Under the deck of a servicing spacecraft, this part holds an end disc of 68 mm and 76 g clear of the panel, with the inner seat of the disc 165 mm below the panel's face. An M6 screw comes down through the panel and stands 10 mm proud of a flat metal face 20 mm across; the disc has a boss 22 mm in diameter, which can be bored to suit to a depth of 22 mm. Launch shakes it at 20 g in any direction, it then lives in vacuum, and three are needed a year, one of them with a lighter end.

A plain rod does this, sawn to 165 mm and tapped at one end, so it needs no turning.

At 20 g the disc pushes sideways with 15 N. With the rod's own weight that makes about 3 N m at the panel. A 10 mm rod with an M6 hole has a section modulus of 85 mm³ there, so the stress is 35 MPa. The same diameter leaves 6 mm of wall in the disc's 22 mm boss, where the rod is bonded.

The thread is the delicate place, because only 2 mm of metal is left round it. That is why the rod is 7075. The hole is tapped 14 mm deep and drilled 3 mm deeper, so the screw's 10 mm never reaches the bottom and the rod's end seats firmly on the panel. The screw must clamp with more than 1.8 kN to keep that face shut at 20 g, which is easy for an M6.

CAD program (CadQuery, mm):

```python
"""Stalk 165, drawn upside down: z = 0 is the tapped end on the panel's face, and z runs down to the disc."""

import math
import cadquery as cq

# pitch, clear, head, key
THREAD = {2: (0.4, 2.4, 3.8, 1.5), 2.5: (0.45, 2.9, 4.5, 2), 3: (0.5, 3.4, 5.5, 2.5), 4: (0.7, 4.5, 7, 3),
          5: (0.8, 5.5, 8.5, 4), 6: (1, 6.6, 10, 5), 8: (1.25, 9, 13, 6), 10: (1.5, 11, 16, 8), 12: (1.75, 13.5, 18, 10)}
STALK_D = 10


def run_out(d):
    """How much deeper than its thread a blind hole is drilled."""
    pitch = THREAD[d][0]
    return math.ceil(3 * pitch)


long = 165

stalk = (
    cq.Workplane("XY")
    .circle(STALK_D / 2)
    .extrude(long)
    .cut(cq.Workplane("XY").circle(6 / 2).extrude(14 + run_out(6)))
)

result = stalk
```
